Design the lever of a cabinet door's swing handle. Origin on its pivot; y towards the free end, z out from the door.

Folded, it lies in a round-ended pocket 20 wide that ends at y 116 and widens to a 22 circle round the pivot. The pocket's rim is at z 4, and a rib at y 78 with its top at z -5 supports the lever. A 3 mm spring pin joins it to a fork 11.6 wide, which fills y -3.2 to 6 and rises to z 3.2. A torsion spring in the fork pushes the lever outward at y 5.5, z 3.25.

Released, it swings out 50 degrees and must stop there on a flat collar at z -7.9. A lock with a 12 mm barrel, 10.5 across flats, sits at y 97 with its 16 mm head on z 5 and a nut behind. Allow for a 100 N hand at y 80. Touched daily, indoors; 2,000 a year.

A hand puts 100 N x 80 mm = 8 N·m on a lever that must stay slim, and the pivot, lock seat and stop all need shape. Die-cast zinc gives these in one piece, with only the pivot hole to drill. It is powder coated.

The lever is 125 mm long and 19 wide, which leaves 0.5 mm a side in the pocket. It is a channel with a 1.5 mm top, side walls of 1.3 to 1.4 mm and a keel 3.4 mm wide down the middle. The keel adds depth for bending, and its edge at z -5 rests on the rib.

Round the pivot the head is solid, with a 12.4 mm slot for the fork. Along the arm the section is weakest just beside the pivot cheeks, at about 150 MPa, below the yield of common casting zinc. The cheeks go 3.5 mm below the pin's axis, which leaves 2 mm of metal under the pin to hold it.

The head's end, 9.5 mm beyond the pivot and 1 mm below it, makes the stop: at 50 degrees it has dropped 6.9 mm and meets the collar, 7.9 mm below the pivot. The hand's 8 N·m acts there on an arm of 5.3 mm, which puts 1,500 N on the wall that closes the fork's slot. If the slot's end went straight up, this wall would be only 0.85 mm thick at the slot's corners. Half the force on 0.85 x 6 mm is about 150 MPa, mostly shear, before any bending; casting zinc yields in shear at about 130 MPa. So the slot's end slopes from y -7 at z -1 to y -4 at z 1.5, and above that it has only the draft to leave the die. It still clears the fork by 0.5 mm at 50 degrees, and the corners are over 2 mm thick from z 1.5 up. Half the force now falls on about 11 mm², which is about 70 MPa in shear and leaves room for the bending. A boss with a flatted hole keeps the lock from turning.

The model, in CadQuery:

```python
"""Handle lever.

The origin lies 53 mm from the pivot towards the free end, and 9 mm behind the pivot.
Here y points from the free end to the pivot, against the brief's y; z points out from the door.
"""

import math

import cadquery as cq

LEVER_W, LEVER_FOOT, LEVER_TOP, LEVER_WALL, PIVOT_Y, KEY_Y = 19, 8, 14, 1.5, 53, -44
PIVOT_Z = 9
PIVOT_D = 3
LEVER_HEAD, KEEL_W, KEEL_Z, KEEL_ENDS, CHEEK_R = 11, 3.4, 4, (-32, 44.5), 3.5
FORK_W = 11.6
FORK_GAP = 6.4
FORK_BACK = 6
COIL_R = 2.8
COIL_WIRE = 0.9
COIL_LEG = 5.5
KEY_D = 12
KEY_FLATS = 10.5


def level(z, y=0):
    return cq.Workplane("XY", origin=(0, y, z))


def double_d(workplane, d, flats):
    x = flats / 2
    y = math.sqrt((d / 2) ** 2 - x**2)
    return (
        workplane.moveTo(x, -y)
        .lineTo(x, y)
        .threePointArc((0, d / 2), (-x, y))
        .lineTo(-x, -y)
        .threePointArc((0, -d / 2), (x, -y))
        .close()
    )


def lever_casting():
    """A channel with a keel and a solid head, for 100 N at 80 from the pivot."""
    ceiling, low = LEVER_TOP - LEVER_WALL, PIVOT_Z - CHEEK_R
    lever = (
        level(LEVER_FOOT)
        .slot2D(2 * PIVOT_Y + LEVER_W, LEVER_W, 90)
        .extrude(LEVER_TOP - LEVER_FOOT, taper=1.5)
        .faces(">Z")
        .edges()
        .fillet(1)
    )

    r = (LEVER_W - 2 * LEVER_WALL + 0.4) / 2
    channel = (
        level(LEVER_FOOT)
        .moveTo(-r, PIVOT_Y - LEVER_HEAD)
        .lineTo(-r, -PIVOT_Y)
        .threePointArc((0, -PIVOT_Y - r), (r, -PIVOT_Y))
        .lineTo(r, PIVOT_Y - LEVER_HEAD)
        .close()
        .extrude(ceiling - LEVER_FOOT, taper=3)
    )
    lever = lever.cut(channel)

    # keel
    keel = (
        level(ceiling, sum(KEEL_ENDS) / 2)
        .rect(KEEL_W, KEEL_ENDS[1] - KEEL_ENDS[0])
        .extrude(KEEL_Z - ceiling, taper=2)
    )
    lever = lever.union(keel).faces("|Z").faces(">Z[-2]").edges().fillet(0.4)

    # cheeks for the pivot
    cheeks = (
        level(LEVER_FOOT, PIVOT_Y)
        .rect(LEVER_W - 0.4, 2 * CHEEK_R - 0.4)
        .extrude(low - LEVER_FOOT, taper=2.5)
    )
    lever = lever.union(cheeks)

    # room for the spindle's fork
    room_w, room_l, room_r = FORK_W + 0.8, FORK_BACK + 8, 1.5
    room = (
        level(low, PIVOT_Y - FORK_BACK - 1 + room_l / 2)
        .rect(room_w - 2 * room_r, room_l - 2 * room_r)
        .offset2D(room_r)
        .extrude(ceiling - low, taper=2)
    )
    # the room's end slopes as the fork lies at 50 degrees, and leaves a thick wall for the stop
    stop_wall = (
        cq.Workplane("YZ", origin=(0, PIVOT_Y, PIVOT_Z))
        .polyline([(7, -1), (4, 1.5), (3.8, 5), (7, 5)])
        .close()
        .extrude(LEVER_W, both=True)
    )
    lever = lever.cut(room.cut(stop_wall))

    # the spring bears on this pad
    pad = (
        level(ceiling, PIVOT_Y - COIL_LEG)
        .rect(FORK_GAP - 0.6, 2)
        .extrude(PIVOT_Z + COIL_R + COIL_WIRE / 2 - ceiling, taper=5)
    )
    lever = lever.union(pad)

    # boss for the lock
    boss = (
        level(ceiling, KEY_Y)
        .circle(LEVER_W / 2 - 0.6)
        .extrude(LEVER_FOOT - ceiling, taper=3)
    )
    lever = lever.union(boss)

    # the keyhole is widest at the foot
    depth = LEVER_TOP - LEVER_FOOT
    draft = 2 * depth * math.tan(math.radians(2.5))
    keyhole = double_d(
        level(LEVER_FOOT, KEY_Y), KEY_D + 0.2 + draft, KEY_FLATS + 0.2 + draft
    ).extrude(depth, taper=2.5)
    return lever.cut(keyhole)


pivot = (
    cq.Workplane("YZ", origin=(0, PIVOT_Y, PIVOT_Z))
    .circle(PIVOT_D / 2)
    .extrude(LEVER_W, both=True)
)

result = lever_casting().cut(pivot)
```
